- Emergency stop of a robotic mower, outdoors in sun and rain. A push of 30 N anywhere on its top must work both switches fully.
- Datum: the hinge axis, along x; y forward, z up, in mm.
- Hinge: pins of 3, held in two lugs whose outer faces lie at x ±24.4.
- Deck below at z -7. Two switches at (±10.5, 16): heads 14 across, 12.4 at their top, and 1.5 above the deck, plungers 9 across and 3.5 above it, stroke 1.5, 2.5 N each.
- Two return springs, 6 across, at (±23, 14), 5 N each when pressed.
- A wall falls from the deck's rear edge and faces rearward. It lies at y 0.5, 12 below the axis, and can serve as a stop.
- The console rises in front at y 43.
- 20,000 a year.

A button that slides could tilt and jam when pressed at a corner. This one is hinged behind its pad, so a push anywhere on the pad turns it the same way.

Fully pressed, springs of 5 N and the switches would resist with 2 x 5 x 14 + 2 x 2.5 x 16 = 220 Nmm. At the rear edge of the bevel round the top, 5.4 from the axis, that takes 41 N, which is 11 N too many for a stop that must work anywhere on its top. So I ask the springs' designer for 2.5 N each when pressed, at a rate of 0.5 N/mm at most. Springs and switches then resist with 2 x 2.5 x 14 + 2 x 2.5 x 16 = 150 Nmm. That takes 7 N at the pad's centre, 22.5 from the axis, 16 N at the rear edge of the flat top, 9.5 from the axis, and 28 N at the bevel's edge.

The softer springs still return the button. They lengthen by 2 when it is released, and then push with 1.5 N each: 2 x 1.5 x 14 = 42 Nmm, where the button's own 14 g weigh 3 Nmm about the hinge. They stay 6 across, so they fit the same pegs under the pad.

The pad is 70 x 35 with 2.4 walls, in ASA for the sun. Two 3 mm arms reach back outside the lugs, with 3.2 holes that turn freely on the pins. Their heels reach down to the wall and stop the button when it is released. Inside, a notched rib over each switch lands on the switch's head once the plunger has made its whole stroke, so the plunger is not overloaded. Side pins in the mould form the hinge holes.

CAD program (CadQuery, mm):

```python
"""Stop button, drawn released in the mower's coordinates: the hinge axis lies at y -85, z 243."""

import math
import cadquery as cq

WALL = 3.0
DRAFT = 1.0
STOP_Z = 236
STOP_PIVOT = (-85, 243)
STOP_SWING = 8
STOP_HALF, STOP_FRONT, STOP_REAR, STOP_TOP, STOP_SPRINGS = 35, -45, -80, 257, [(-23, -71), (23, -71)]
STOP_ARM_X = 26.5
STOP_EYE = 4
STOP_HEM = 237
STOP_HEEL = (-84.5, 231)
STOP_SWITCHES = [(10.5, -69), (-10.5, -69)]
SWITCH_HEAD = 1.5
SWITCH_RAISE = 3.5
SWITCH_TRAVEL = 1.5
SIDES = (1, -1)


def drafted(wide, y0, y1, x, radius, *levels):
    """A solid on an outline, through levels (z, inset)."""
    sections = []
    for z, inset in levels:
        section = cq.Sketch().rect(wide - 2 * inset, y1 - y0 - 2 * inset)
        if radius:
            section = section.vertices().fillet(radius - inset)
        sections.append(section.moved(cq.Location((x, (y0 + y1) / 2, z))))
    return cq.Workplane("XY").placeSketch(*sections).loft(ruled=True)


def peg(d, root, tip, at=(0, 0), draft=DRAFT):
    """A round boss that is d across at its tip and widens upward to its root."""
    height = root - tip
    wide = d / 2 + height * math.tan(math.radians(draft))
    return cq.Workplane(obj=cq.Solid.makeCone(d / 2, wide, height, cq.Vector(*at, tip)))


def rib(long, at, root, tip, thick=1.8):
    """A drafted rib along x, which narrows from its root down to its tip."""
    grow = (root - tip) * 0.012
    return (
        cq.Workplane("XY", origin=(*at, root))
        .rect(long + 2 * grow, thick + 2 * grow)
        .extrude(tip - root, taper=math.degrees(math.atan(0.012)))
    )


def plain_stop_button():
    """A notched blade over each switch lands on its head when the plunger has made its whole stroke; the hem stays clear of the deck.
    Two arms reach back to the hinge, and the springs hold their heels against the wall that falls from the deck's rear edge."""
    wall, head = 2.4, STOP_Z + SWITCH_HEAD
    back, knee, nose = STOP_PIVOT[0] - STOP_EYE, STOP_PIVOT[0] + 1.5, STOP_FRONT + 2
    hem = STOP_HEM + (nose - knee) * math.tan(math.radians(STOP_SWING))
    plan = (2 * STOP_HALF, STOP_REAR, STOP_FRONT, 0)

    button = drafted(*plan, 6, (STOP_Z, 0), (STOP_TOP - 4, 0.4), (STOP_TOP - 1.5, 1.4), (STOP_TOP, 4.5))
    button = button.cut(
        drafted(*plan, 6, (STOP_Z - 1, wall), (STOP_TOP - 4.5, wall + 0.4), (STOP_TOP - wall, wall + 2.5))
    )
    for side in SIDES:
        button = button.union(
            drafted(WALL, back, STOP_REAR + wall / 2, side * STOP_ARM_X, 0, (STOP_HEM, 0), (STOP_PIVOT[1] + STOP_EYE, 0.15))
        )
    button = button.cut(
        cq.Workplane("YZ")
        .polyline([(knee, STOP_HEM), (nose, hem), (nose, STOP_Z - 1), (knee, STOP_Z - 1)])
        .close()
        .extrude(40, both=True)
    )
    for side in SIDES:
        button = button.union(
            drafted(WALL, back, STOP_HEEL[0] + 0.1, side * STOP_ARM_X, 0, (STOP_HEEL[1], 0.1), (STOP_HEM, 0))
        )
    for at in STOP_SPRINGS:
        button = button.union(peg(4.4, STOP_TOP - 1, STOP_TOP - 6, at))

    for x, y in STOP_SWITCHES:
        switch = (
            cq.Workplane("XY", origin=(x, y, STOP_Z - 5))
            .rect(16, 10)
            .extrude(head - STOP_Z + 5)
            .union(
                cq.Workplane("XY", origin=(x, y, head))
                .rect(9.6, 10)
                .extrude(STOP_Z + SWITCH_RAISE - SWITCH_TRAVEL - head)
            )
        )
        released = switch.rotate((0, *STOP_PIVOT), (1, *STOP_PIVOT), STOP_SWING)
        button = button.union(rib(13.2, (x, y + 0.6), STOP_TOP - 1, head).cut(released))
    return button


button_pins = cq.Workplane("YZ", origin=(0, *STOP_PIVOT)).circle(3.2 / 2).extrude(90, both=True)

result = plain_stop_button().cut(button_pins)
```
